Once a motor slot is filled with wire, something must close it so that no wire can reach the rotor or the bare steel at the slot's mouth. The slot already has an insulating lining, 96 mm long, whose inner faces stand 3.59 mm apart at 21 mm from the motor's axis and open by 10 degrees a side going outwards; the lining ends at that radius. The steel mouth beyond it is 2 mm wide, and the stator's bore is at 20.3 mm radius. The part is varnished in with the winding. We need 36,000 a year, and our forming rolls take only metal.

A flat strip would close the mouth but leave a seam at each edge, where a wire could slip between strip and lining. I make the part a U instead. Its web spans the mouth, and its legs lap 3.5 mm down inside the lining.

The web lies from 21 to 21.5 mm radius, so it stays 0.7 mm outside the stator's bore. It is about 0.8 mm wider than the 2 mm mouth on each side, which keeps it from being pushed through. Its outer corners are rounded 0.75 mm.

The material is 0.5 mm polyester film, creased into a long channel and cut to 96 mm, the same length as the lining, so the wires are covered all the way out of the stack.

The part in build123d (millimetres):

```python
"""Slot wedge."""

from math import cos, radians, tan
from build123d import *

STACK_L = 90
SLOTS = 18
SLOT_TOP = 21
SLOT_FLOOR = 29.5
SLOT_W = 4.3
SLOT_R = 1.25
LINER_T, WEDGE_T, WEDGE_LAP, WEDGE_R, OVERHANG = 0.35, 0.5, 3.5, 0.75, 3  # the wedge is a U whose legs lap inside the liner
LINER_L = STACK_L + 2 * OVERHANG


def slot_room(top, inset=0):
    """A stator slot between parallel teeth, from the radius top outward, less a lining."""
    side = radians(180 / SLOTS)
    edge = [(x, SLOT_W / 2 + (x - SLOT_TOP) * tan(side) - inset / cos(side)) for x in (SLOT_FLOOR - inset, top)]
    with BuildSketch() as slot:
        Polygon(*edge, *[(x, -y) for x, y in edge[::-1]], align=None)
        fillet(slot.vertices().group_by(Axis.X)[-1], SLOT_R - inset)
    return slot.sketch


def under_wedge(inset):
    """What the wedge's U covers, less its wall."""
    with BuildSketch() as room:
        add(slot_room(SLOT_TOP + inset, LINER_T + inset))
        fillet(room.vertices().group_by(Axis.X)[0], WEDGE_R - inset)
        split(bisect_by=Plane.YZ.offset(SLOT_TOP + WEDGE_LAP), keep=Keep.BOTTOM)
    return room.sketch


with BuildPart() as wedge:
    with BuildSketch():
        add(under_wedge(0))
        add(under_wedge(WEDGE_T), mode=Mode.SUBTRACT)
    extrude(amount=LINER_L)

result = wedge.part
```
